When a wearer kneels, two metal faces inside the prosthetic knee meet at the end of the bend, with an audible knock. I want a small insert that mutes it. It goes into a blind hole in the aluminium face, 4.8 mm across and 3.5 mm deep from that face; the outer 1.8 mm of the hole is widened to 5.8 mm. The opposite steel face arrives flat and closes fully, so the metal carries the load and the insert is pressed level with the surface every time. It should touch about half a millimetre before the metal does. It must stay in its hole without glue, and stand sweat. Two per knee, 800 a year.

The insert is squashed by a fixed distance, not by a fixed force, so what matters is room for the material to go. I make it a turned plug of polyether polyurethane, 5 mm across at its foot and 4 mm long; the polyester kind breaks down in warm sweat. It stands 0.5 mm proud.

Pressed level, a plain plug, 5 mm across up to its top, displaces 0.5 × 19.6 = 10 mm³, and the tight hole below the mouth squeezes up another 2 mm³, the chamfer's room allowed for. The widened mouth around it holds 12 mm³, so nothing is left for tolerance: a plain plug 0.1 mm too long brings 2 mm³ more, is trapped and can hold the metal faces apart. So I turn the plug down to 4.5 mm across from 1.7 mm above its foot, where the widened mouth begins, to its top. That frees 0.785 × (5² − 4.5²) × 2.3 = 8.6 mm³, and leaves the gripped part as it is. Pressed level, the plug then leaves 9 of the hole's 78 mm³ empty. Below the mouth, the hole is 0.2 mm smaller than the plug and grips it. A 0.3 mm chamfer at the foot helps it in.

Turning from rod suits 800 a year; a mould would not pay for so simple a shape.

The model, in CadQuery:

```python
"""Buffer."""

import cadquery as cq

LEAD = 0.3
BUFFER_D = 5
BUFFER_H = 4
BUFFER_FOOT_H, BUFFER_HEAD_D = 1.7, 4.5  # the hole grips the foot; the head is slimmer, so that it has room to bulge

result = (
    cq.Workplane("XY")
    .circle(BUFFER_D / 2)
    .extrude(BUFFER_FOOT_H)
    .faces("<Z")
    .chamfer(LEAD)
    .faces(">Z")
    .workplane()
    .circle(BUFFER_HEAD_D / 2)
    .extrude(BUFFER_H - BUFFER_FOOT_H)
)
```
